- Purpose: couples an air cylinder's piston rod to the sliding plate of a climbing robot.
- Datum: x = 0 over the rod, y = 0 at the end of the plate's tongue and positive along the tongue, z = 0 on its underside.
- Tongue: from x = 14 to 38, with M4 threads at x = 26, y = 19 and 49, reached from below.
- Rod: along y at x = 0, z = −20, with an M10 × 1.25 thread and two thin nuts, 17 mm across flats.
- Load: 393 N pushing and 329 N pulling along the rod, at every stroke.
- Room: the frame's face lies at z = −30. The part also passes a rail stop that begins at x = 36 and reaches up to z = −20, with screw heads to z = −17.8 from x = 38.
- Running water; two a year.

The rod lies both below and beside the tongue, so the part has to reach two ways. An angle cut by laser from 4 mm S355 and bent once does that. Zinc plating protects it.

One leg lies under the tongue and takes two M4 screws. The other drops down, and an arm 18 mm high runs across from it to an 11 mm hole for the rod, clamped between the two nuts.

At the bend the push gives 393 × 18 / 64 = 110 MPa of bending. The 26 mm offset adds 89 MPa of twist. Together that makes 190 MPa, against a yield of 355. In 3 mm sheet it would be about 340 MPa, which leaves nothing for wear and shocks.

The lower outer corner is cut off by 16 mm, so it passes the rail stop and its screw heads with 3.5 mm to spare. The bend's inner radius is 4 mm, and the first screw hole lies well clear of it.

The model, in build123d:

```python
"""Rod lug. An angle under the slider's tongue; the origin is in line with its outer corner, over the rod. The slide's 393 N stress it to 190 MPa."""

from build123d import *

CLEAR = {3: 3.4, 4: 4.5, 5: 5.5}  # clearance holes, ISO 273
SLIDE_Z = 142
LUG_T = 4
LUG_EYE = 18
LUG_HOLE = 11
LUG_R, LUG_REACH, LUG_CORNER, LUG_THROAT, LUG_SCREWS = 4, 56, 16, 2, (19, 49)  # the cut corner passes the rail's stop
SLIDER_Z = 162
SLIDER_W = 144
TONGUE_X = 26
TONGUE_W = 24
TONGUE_SIDES = (TONGUE_X - TONGUE_W / 2, TONGUE_X + TONGUE_W / 2)
LUG_DROP = SLIDER_Z - SLIDE_Z


def lug_outline(top=0):
    """Seen along the rod: a leg down from the tongue, and an arm across to the eye."""
    (near, far), low, high = TONGUE_SIDES, -LUG_DROP - LUG_EYE / 2, LUG_EYE / 2 - LUG_DROP
    with BuildSketch() as sketch:
        Polygon((0, low), (far - LUG_CORNER, low), (far, low + LUG_CORNER), (far, top), (near, top), (near, high), (0, high), align=None)
        fillet(sketch.vertices().sort_by_distance((near, high, 0))[0], LUG_THROAT)
        with Locations((0, -LUG_DROP)):
            Circle(LUG_EYE / 2)
    return sketch.sketch


with BuildPart() as lug:
    with BuildSketch(Plane.YZ) as side:
        Polygon((0, 0), (0, -2 * LUG_DROP), (LUG_T, -2 * LUG_DROP), (LUG_T, -LUG_T), (LUG_REACH, -LUG_T), (LUG_REACH, 0), align=None)
        fillet(side.vertices().sort_by_distance((LUG_T, -LUG_T, 0))[0], LUG_R)
        fillet(side.vertices().sort_by_distance((0, 0, 0))[0], LUG_R + LUG_T)
    extrude(amount=SLIDER_W / 2, both=True)
    extrude(Plane.XZ * lug_outline(), -LUG_REACH, mode=Mode.INTERSECT)
    with Locations(Location((0, 0, -LUG_DROP), (90, 0, 0))):
        Hole(LUG_HOLE / 2)
    with Locations(*[(TONGUE_X, y) for y in LUG_SCREWS]):
        Hole(CLEAR[4] / 2)

result = lug.part
```
